Design the middle of the roof for a benchtop oven's sheet-metal cabinet. The side panels wrap over the top and leave a strip open between them.

Datum: the cabinet's top face, at the middle of its front; y runs back, z up.

- Side panels: their edges lie at x ±162 and turn down 16.5 mm.
- Front frame: its wall stands from y 0 to 1.2, and a flange at z -1 supports the roof as far as y 15. The flange has notches 6 wide at x ±162.
- Rear beam: its upright stands from y 421.5 to 423, and its lip lies at z -16.5, under the seams. Holes of 5.5 mm in the upright let the rear cover's screws pass.
- Rear cover: its inner face is at y 424. Three 4.2 mm tapping screws hold it here, at x -140, 0 and 140, z -8.
- The chamber's lagging reaches z -27 and slides in from behind.

Somebody will set a full tray on top: 80 N. The surface may reach 70 °C and is wiped with alcohol. Quantity: 2,000 a year.

This panel closes a gap 324 mm wide, carries a tray and gives the rear cover something to screw into. DC01 of 1 mm, laser-cut, folded and spot-welded, suits 2,000 a year without press tools. It is powder-coated with the cabinet.

Both long edges turn down 16.5 mm against those of the side panels. The flanges give a lap for the welds, rest on the rear beam's lip and act as ribs. With the tray over one seam, 80 N x 420 / 4 = 8.4 N m. The two flanges there have 2 x 16.5² / 6 = 91 mm³, which makes 92 MPa.

The side flanges end at y 421.5, against the beam's upright, with a 2 mm snip at the lower corner for the beam's bend. The top runs on to y 424 and turns down 15 mm behind the beam. That rear flange has three 3.2 mm pilot holes for the cover's screws.

CAD program (build123d, mm):

```python
"""Top panel."""

from build123d import *

SHEET = 1
PAN = 1.2
STRAP = 1.5
PILOT = 3.2  # for tapping screws of 4.2
WIDTH, DEPTH, HEIGHT, FOOT_H = 480, 425, 635, 30
SIDE = WIDTH / 2
TOP = FOOT_H + HEIGHT
REAR = DEPTH - SHEET
SEAM_X = 162
FLANGE = 15
HEADER_H = 18  # the lagged chamber passes under it
SEAM_H, SEAM_END = HEADER_H - STRAP, REAR - SHEET - STRAP  # the top's seams rest on its lip
TOP_SCREWS = [(x, TOP - 8) for x in (-140, 0, 140)]
CUT = Mode.SUBTRACT


def outline(*corners):
    """A face through corners (u, v) or (u, v, radius)."""
    with BuildSketch() as sketch:
        Polygon(*[c[:2] for c in corners], align=None)
        for u, v, radius in (c for c in corners if len(c) == 3):
            fillet(sketch.vertices().sort_by_distance((u, v, 0))[0], radius)
    return sketch.sketch


def folded(t, *points):
    """Section of bent sheet. The points follow one face, with the metal on their left; a third number is the inner radius, else t."""
    ways = [Vector(b[0] - a[0], b[1] - a[1]).normalized() for a, b in zip(points, points[1:])]
    near, far = [], []
    for point, a, b in zip(points, ways[:1] + ways, ways + ways[-1:]):
        across = Vector(-a.Y - b.Y, a.X + b.X) * (t / (1 + a.dot(b)))
        r, hand = point[2] if len(point) == 3 else t, a.cross(b).Z
        radii = ((), ()) if abs(hand) < 1e-9 else ((r + t,), (r,)) if hand > 0 else ((r,), (r + t,))
        near.append((point[0], point[1], *radii[0]))
        far.append((point[0] + across.X, point[1] + across.Y, *radii[1]))
    return outline(*near, *reversed(far))


def rounds(d, places=((0, 0),)):
    with BuildSketch() as sketch:
        with Locations(*places):
            Circle(d / 2)
    return sketch.sketch


def extrude_x(sketch, x0, x1, mode=Mode.ADD):
    """The sketch lies in y, z."""
    extrude(Plane.YZ.offset(x0) * sketch, x1 - x0, dir=(1, 0, 0), mode=mode)


def extrude_y(sketch, y0, y1, mode=Mode.ADD):
    """The sketch lies in x, z."""
    extrude(Plane.XZ.offset(-y0) * sketch, y1 - y0, dir=(0, 1, 0), mode=mode)


def seam_snip(top):
    """The corner of a seam that would foul the header's bend."""
    z = top - SEAM_H
    return outline((SEAM_END - 2, z), (SEAM_END, z), (SEAM_END, z + 2))


inner = SEAM_X - 3 * SHEET
with BuildPart() as part:
    extrude_y(folded(SHEET, (SEAM_X, -SEAM_H), (SEAM_X, 0, SHEET / 2), (-SEAM_X, 0, SHEET / 2), (-SEAM_X, -SEAM_H)), PAN, SEAM_END)
    extrude_x(seam_snip(0), -SIDE, SIDE, CUT)
    extrude_x(folded(SHEET, (REAR, -FLANGE), (REAR, 0), (REAR - FLANGE, 0)), -inner, inner)  # rear flange
    extrude_y(rounds(PILOT, [(x, z - TOP) for x, z in TOP_SCREWS]), REAR - SHEET, REAR, CUT)

result = part.part
```
